This is the back half of a toy robot's rounded body. Origin on the desk under the body's centre, back toward +y.
- Front shell: meets it at y 0; 85 wide, top at z 119.2, floor at z 50.8. Its lip stands 1.5 mm proud and 0.8 thick above z 58. Its four screw bosses end at y −16, at x ±34.6, z 68 and x ±29.5, z 108.6; the 2.3 mm screws have 4.4 mm heads.
- Headband: a hexagonal neck, 13 across flats, through each side at y 0, z 85.
- Base: closes a floor opening 62.6 wide that ends at y 28.
- USB-C socket: x −10.5, z 65.3, face at y 35; plug bodies to 12.35 by 6.5.
- Power knob 5 by 4.4, 2 mm travel, about x 10.5, z 66. Two charge lamps at x ±1.6, z 64.4.
- Speaker: 28 across, 4.6 deep, z 96.5; its clamp has holes at x ±19.5.
- Must survive a 0.75 m fall. Back no further than y 40. 50,000 a year.

The front shell's bosses lie far forward, so the screws need long wells. Each well is 5.5 mm wide at the back and runs 50.4 mm to a 1.6 mm floor. Half a degree of draft brings it down to about 4.6 mm there, which still passes the 4.4 mm head. Ribs tie the wells to the walls.

I mould the shell in ABS, 1.8 mm thick with 1° of draft, and put its back at y 36. A groove at the seam takes the front shell's lip, and half-hexagon notches at the sides close round the headband's necks.

Round the USB opening a relief of 13.2 by 7.4 mm, 0.8 mm deep, lets the largest plug body in. The speaker sits in a ring behind five slots, each 1.5 mm wide, with a boss on either side for its clamp. The lamps get 1.4 mm holes and the knob a slot with room for its travel.

The model, in CadQuery:

```python
"""Rear shell."""

import math
import cadquery as cq

WALL = 1.8
THIN = 1.6  # brackets, floors under screw heads
RIB = 1.2
DRAFT = 1.0
FINE_DRAFT = 0.5
BOSS_D = 4.6
PILOT_D = 1.65
FOAM_FITTED = 1.0
BODY_W, BODY_TOP, BODY_KEEL, FLOOR_Z = 85.0, 119.2, 48.0, 50.8
BODY_D = 72.0
CROWN, TOP_R, BOTTOM_R, EDGE_R = 1.4, 19.0, 19.5, 8.0
BACK_Y = BODY_D / 2
HATCH_W, HATCH_D = 62.6, 56.0  # the opening that the base closes
LIP_H, LIP_T, LIP_FROM = 1.5, 0.8, 58.0
SHELL_SCREWS = [(s * x, z) for x, z in ((34.6, 68.0), (29.5, 108.6)) for s in (1, -1)]
SHELL_TIES = (0, 180, 55, 125)  # the way from each of them to its wall
SHELL_JOINT_Y = -16.0
WELL_D = 5.5
SHELL_CLEAR_D = 2.7
EAR_Z = 85.0
NECK_AF = 13.0
BASE_Z = 47.5
BOARD_T = 1.2
POWER_Z = 62.5
POWER_TOP = POWER_Z + BOARD_T
USB_X = -10.5
USB_W = 8.94
USB_H = 3.26
USB_Z = POWER_TOP + USB_H / 2
LAMP_X, LAMP_D = 1.6, 1.4
SWITCH_X = 10.5
SWITCH_H = 4.6
THROW = 2.0
SWITCH_Z = POWER_TOP + SWITCH_H / 2
KNOB_W, KNOB_H = 5.0, 4.4
SPEAKER_Z = 96.5
SPEAKER_D = 28.0
SPEAKER_T = 4.6
SPEAKER_Y = BACK_Y - WALL - FOAM_FITTED
CLAMP_Y, CLAMP_X = SPEAKER_Y - SPEAKER_T, 19.5
SLOTS, SLOT_PITCH, SLOT_W = (11, 17, 19, 17, 11), 3.4, 1.5


def across(y, x=0, z=0):
    """A workplane at that y, facing -Y; it reads (x, z)."""
    return cq.Workplane("XZ", origin=(x, y, z))


def discs(y, d, spots, depth, taper=0):
    """Round pegs from that y toward -Y, or toward +Y if the depth is negative."""
    return across(y).pushPoints(spots).circle(d / 2).extrude(depth, taper=taper)


def window(w, h, x, z, r, depth):
    """A rounded opening's tool, sunk from the back face."""
    return across(BACK_Y, x, z).rect(w, h).extrude(depth).edges("|Y").fillet(r)


def both(u, v):
    return [(u, v), (-u, v)]


def body_outline(inset=0):
    half, top, keel = BODY_W / 2 - inset, BODY_TOP - inset, BODY_KEEL + inset
    crown_r = ((BODY_W / 2) ** 2 + CROWN**2) / (2 * CROWN)
    shoulder = BODY_TOP - crown_r + math.sqrt((crown_r - inset) ** 2 - half**2)
    return (
        cq.Sketch()
        .segment((-half, shoulder), (-half, keel))
        .segment((half, keel))
        .segment((half, shoulder))
        .arc((half, shoulder), (0, top), (-half, shoulder))
        .assemble()
        .reset()
        .vertices(">Y")
        .fillet(TOP_R - inset)
        .reset()
        .vertices("<Y")
        .fillet(BOTTOM_R - inset)
        .reset()
    )


def skin(inset=0):
    """The rear half of the body as a solid, cut flat underneath."""
    lean = math.tan(math.radians(FINE_DRAFT))
    floor = FLOOR_Z + inset
    above = (
        cq.Workplane("YZ")
        .polyline([(-1, floor - lean), (40, floor + 40 * lean), (40, 130), (-1, 130)])
        .close()
        .extrude(BODY_W, both=True)
    )
    return (
        across(0)
        .placeSketch(body_outline(inset))
        .extrude(-(BODY_D / 2 - inset), taper=DRAFT)
        .faces(">Y")
        .edges()
        .fillet(EDGE_R - inset)
        .intersect(above)
    )


def ties(reach):
    """Ribs from the four closing screws to the wall; they end at y = reach."""
    ribs = cq.Workplane("XZ")
    for (x, z), turn in zip(SHELL_SCREWS, SHELL_TIES):
        rib = (
            across(BACK_Y, x, z)
            .transformed(rotate=(0, 0, turn))
            .center(4.5, 0)
            .rect(7, 1.5)
            .extrude(BACK_Y - reach, taper=FINE_DRAFT)
        )
        ribs = ribs.add(rib)
    return ribs.combine().intersect(skin(WALL / 2))


inside, floor_y = BACK_Y - WALL, SHELL_JOINT_Y + THIN
clamp_screws = both(CLAMP_X, SPEAKER_Z)

shell = skin().cut(skin(WALL))
lip = (
    across(0)
    .placeSketch(body_outline(WALL - LIP_T - 0.15))
    .extrude(-(LIP_H + 0.2))
    .intersect(
        cq.Workplane("XY", origin=(0, 0, LIP_FROM - 0.3)).box(100, 100, 80, centered=(True, True, False))
    )
)
shell = shell.cut(lip)

# screw wells
shell = (
    shell.union(discs(inside, WELL_D + 2 * RIB, SHELL_SCREWS, inside - SHELL_JOINT_Y, FINE_DRAFT))
    .union(ties(12))
    .cut(discs(BACK_Y, WELL_D, SHELL_SCREWS, BACK_Y - floor_y, FINE_DRAFT))
    .cut(discs(floor_y, SHELL_CLEAR_D, SHELL_SCREWS, THIN))
)

# speaker seat, its clamp's bosses and the sound slots
seat = (
    across(inside, 0, SPEAKER_Z)
    .circle((SPEAKER_D + 0.3) / 2 + RIB)
    .circle((SPEAKER_D + 0.3) / 2)
    .extrude(2.8)
)
shell = (
    shell.union(seat)
    .union(discs(inside, BOSS_D, clamp_screws, inside - CLAMP_Y, DRAFT))
    .cut(discs(CLAMP_Y, PILOT_D, clamp_screws, -(inside + 0.5 - CLAMP_Y), FINE_DRAFT))
)
for k, length in enumerate(SLOTS):
    z = SPEAKER_Z + (k - len(SLOTS) // 2) * SLOT_PITCH
    shell = shell.cut(across(BACK_Y, 0, z).slot2D(length, SLOT_W).extrude(WALL))

# USB Type-C opening, with relief for a square-cornered plug body of 12.35 x 6.5; holes of the charging lamps; slot of the power slider
shell = (
    shell.cut(window(13.2, 7.4, USB_X, USB_Z, 1, 0.8))
    .cut(discs(BACK_Y, LAMP_D, both(LAMP_X, POWER_TOP + LAMP_D / 2), WALL))
    .cut(window(USB_W + 0.8, USB_H + 0.8, USB_X, USB_Z, 1.5, WALL))
    .cut(window(KNOB_W + THROW + 1.2, KNOB_H + 0.9, SWITCH_X, SWITCH_Z, 1, WALL))
)

neck = (
    cq.Workplane("ZY", origin=(0, 0, EAR_Z))
    .polygon(6, (NECK_AF + 0.2) / math.cos(math.pi / 6))
    .extrude(BODY_W, both=True)
)

# half of the opening in the floor; it widens toward the seam
half, end = HATCH_W / 2, HATCH_D / 2
hatch = (
    cq.Workplane("XY", origin=(0, 0, BASE_Z))
    .polyline([(-half - 0.3, -2), (half + 0.3, -2), (half, end), (-half, end)])
    .close()
    .extrude(LIP_FROM - BASE_Z - 3)
    .edges("|Z and >Y")
    .fillet(3)
)

result = shell.cut(neck).cut(hatch)
```
